Each door of a traditional wardrobe cabinet has a low, wide ornamental panel at waist height, carved with a flowering spray and seen from close by.

- The opening in the door frame is 262 mm wide and 108 mm high.
- Grooves on all four sides are 8.2 mm wide and 7 mm deep, centred in a frame 26 mm thick.
- The carving must stay behind the frame's front face, so that it isn't knocked.
- The room is dry in winter and damp in summer. Allow 1% of movement across the grain; the panel must neither split nor push the frame apart.
- There are no moulds, and the carving is cut from the front only, with tools down to 2 mm.
- Four per cabinet, 480 a year.

Cedar carves cleanly and is light on a door. The grain runs the long way, so the movement falls on the short side. The blank is 275 x 120.5 mm, unglued in its grooves, with 0.5 mm free at each end and 0.73 mm above and below. That is 1.2% of the height between the groove bottoms.

The edge is an 8 mm tongue and the body is 14 mm thick. Its front lies 3 mm behind the frame's face. The relief is 4 mm deep over a 10 mm ground.

A bevelled rim surrounds a 196 x 62 mm medallion, which has a low band and a 3 mm bead. Inside are one large blossom, two small ones, stems and leaves, none higher than 3.8 mm, so the bead stands above them. Bevels slope at 45 degrees and the forms are domed, so nothing is undercut and a router carves it all from above. Its 2 mm tool rounds the creases between petals and leaves, which are drawn sharp, to a radius of about 1 mm. The face is gilded, and the ground inside the medallion is painted dark red.

CAD program (FreeCAD, mm):

```python
"""Waist panel. It lies on its back, with the carved front toward +Z and the top edge toward +Y; the origin is the middle of its back."""

import FreeCAD as App
import Part
from FreeCAD import Vector
from math import asin, cos, degrees, radians, sin, sqrt, tan

WIDTH = 1400
POST = 50  # width of the cabinet's corner posts
SPAN = WIDTH - 2 * POST
BEAD_R = 2
EASE = 0.5
SWELL = 0.006  # room at each edge of a solid panel, as a share of its width across the grain
SIDE_GAP = 2.4
STILE = 30
DOOR_W = (SPAN - 5 * SIDE_GAP) / 4
LIGHT_W = DOOR_W - 2 * STILE
WAIST_H = 108
DOOR_TENON = 8
DOOR_GROOVE = 7
PANEL_T, RELIEF, BAND_H = 14, 4, 2.5
GROUND = PANEL_T - RELIEF
RIM, RIM_R = 3, 3  # the bevelled rim of a panel
LINE = 3  # each medallion has a bevelled band, and a fine bead inside it
WAIST_W, WAIST_L, WAIST_R, WAIST_BAND = 196, 62, 3, 5
CREST, ROOT, PLUMP, KNOT, LEAF_SLOPE = 3.8, 0.3, 0.55, 1.15, 40  # a motif's greatest height, its depth in the ground and its fullness
LEAF_SPREAD, DOUBLE_BLOSSOM = 42, 16
WAIST = dict(stems=[((-70, -3), (-40, 4), (0, -4), 3), ((70, -3), (40, 4), (0, -4), 3)], blossoms=[(0, 0, 18), (-68, -3, 10), (68, -3, 10)],
             leaves=[(-19, 1, 180, 3, 21), (19, 1, 0, 3, 21), (-45, 3, 215, 2, 14), (45, 3, -35, 2, 14)])
UP = Vector(0, 0, 1)


def hump(r, high):
    """The height and the radius of a round back that is 2 r wide at the ground."""
    high = min(high, PLUMP * r)
    return high, (r * r + high * high) / (2 * high)


def dome(r, high):
    high, radius = hump(r, high)
    lowest = degrees(asin((radius - high - ROOT) / radius))
    return Part.makeSphere(radius, Vector(0, 0, high - radius), UP, lowest, 90, 360)


def stem(start, middle, end, width):
    """A round stalk that ends in two knots."""
    high, radius = hump(width / 2, min(PLUMP * width / 2, CREST / KNOT))
    foot = sqrt(radius ** 2 - (radius - high - ROOT) ** 2)
    start, middle, end = [Vector(x, y, 0) for x, y in (start, middle, end)]
    path = Part.Arc(start, middle, end).toShape()
    circle = path.Curve
    across = (start - circle.Center).normalize()
    left = start - across * foot - UP * ROOT
    right = start + across * foot - UP * ROOT
    back = Part.Arc(left, start + UP * high, right)
    profile = Part.Face(Part.Wire([back.toShape(), Part.LineSegment(right, left).toShape()]))
    stalk = profile.revolve(circle.Center, circle.Axis, degrees(path.LastParameter - path.FirstParameter))
    return [stalk] + [dome(KNOT * width / 2, KNOT * high).translated(point) for point in (start, end)]


def leaf(length):
    """Two curved flanks that rise to the midrib."""
    half = 1 + length / 11
    r = (length ** 2 / 4 + half ** 2) / (2 * half)
    left, right = [
        dome(r, r * tan(radians(LEAF_SLOPE / 2)))
        .rotated(Vector(0, 0, 0), UP, 90 * side)
        .translated(Vector(length / 2, side * (r - half), 0))
        for side in (1, -1)
    ]
    return left.common(right).Solids[0]


def ring(form, x, y, radius, angles):
    """Copies of a form around a point, each turned outwards."""
    copies = []
    for angle in angles:
        out = Vector(x + radius * cos(radians(angle)), y + radius * sin(radians(angle)), 0)
        copies.append(form.rotated(Vector(0, 0, 0), UP, angle).translated(out))
    return copies


def motifs(stems=(), leaves=(), blossoms=()):
    """The forms of a carving, standing on z = 0."""
    forms = []
    for start, middle, end, width in stems:
        forms += stem(start, middle, end, width)
    for x, y, aim, count, length in leaves:
        first = aim - LEAF_SPREAD * (count - 1) / 2
        forms += ring(leaf(length), x, y, 1, [first + i * LEAF_SPREAD for i in range(count)])
    for x, y, r in blossoms:
        rings = [(5, 0.63, 0.4, 0.6)] if r < DOUBLE_BLOSSOM else [(7, 0.68, 0.32, 0.6), (5, 0.33, 0.27, 0.85)]
        for count, out, size, high in rings:
            forms += ring(dome(size * r, high * CREST), x, y, out * r, [90 + i * 360 / count for i in range(count)])
        forms.append(dome(min(r / 3, 6.5), CREST).translated(Vector(x, y, 0)))
    return forms


def panel_sizes(high):
    """The face of a door panel, which stands unglued in its grooves. Its grain runs the longer way."""
    room = (SWELL * (LIGHT_W + 2 * DOOR_GROOVE), EASE) if high > LIGHT_W else (EASE, SWELL * (high + 2 * DOOR_GROOVE))
    return LIGHT_W - 2 * room[0], high - 2 * room[1]


def block(wide, high, thick, z=0):
    return Part.makeBox(wide, high, thick, Vector(-wide / 2, -high / 2, z))


def oblong(wide, high, radius, thick, z):
    """A block with rounded corners."""
    body = block(wide, high, thick, z)
    return body.makeFillet(radius, [e for e in body.Edges if e.BoundBox.ZLength > 1])


def bevel(body, size, z):
    """Chamfers the edges that lie at height z."""
    return body.makeChamfer(size, [e for e in body.Edges if all(abs(v.Z - z) < 1e-6 for v in e.Vertexes)])


def medallion(inset):
    return oblong(WAIST_W - 2 * inset, WAIST_L - 2 * inset, max(WAIST_R - inset / 2, BEAD_R), RELIEF, GROUND)


wide, tall = panel_sizes(WAIST_H)

panel = block(wide + 2 * DOOR_GROOVE, tall + 2 * DOOR_GROOVE, DOOR_TENON)
panel = panel.fuse(block(wide, tall, PANEL_T))

# the sunk ground, inside the bevelled rim
field = oblong(wide - 2 * RIM, tall - 2 * RIM, RIM_R + RELIEF, RELIEF + 1, GROUND)
panel = panel.cut(bevel(field, RELIEF, GROUND))

# the medallion's bevelled band, then its bead
band = oblong(WAIST_W + 2 * BAND_H, WAIST_L + 2 * BAND_H, WAIST_R + BAND_H, BAND_H + 1, GROUND - 1)
panel = panel.fuse(bevel(band, BAND_H, GROUND + BAND_H))
panel = panel.fuse(medallion(WAIST_BAND))
panel = panel.cut(medallion(WAIST_BAND + LINE)).removeSplitter()

carving = [form.translated(Vector(0, 0, GROUND)) for form in motifs(**WAIST)]
result = panel.multiFuse(carving).removeSplitter()
Part.show(result)
```
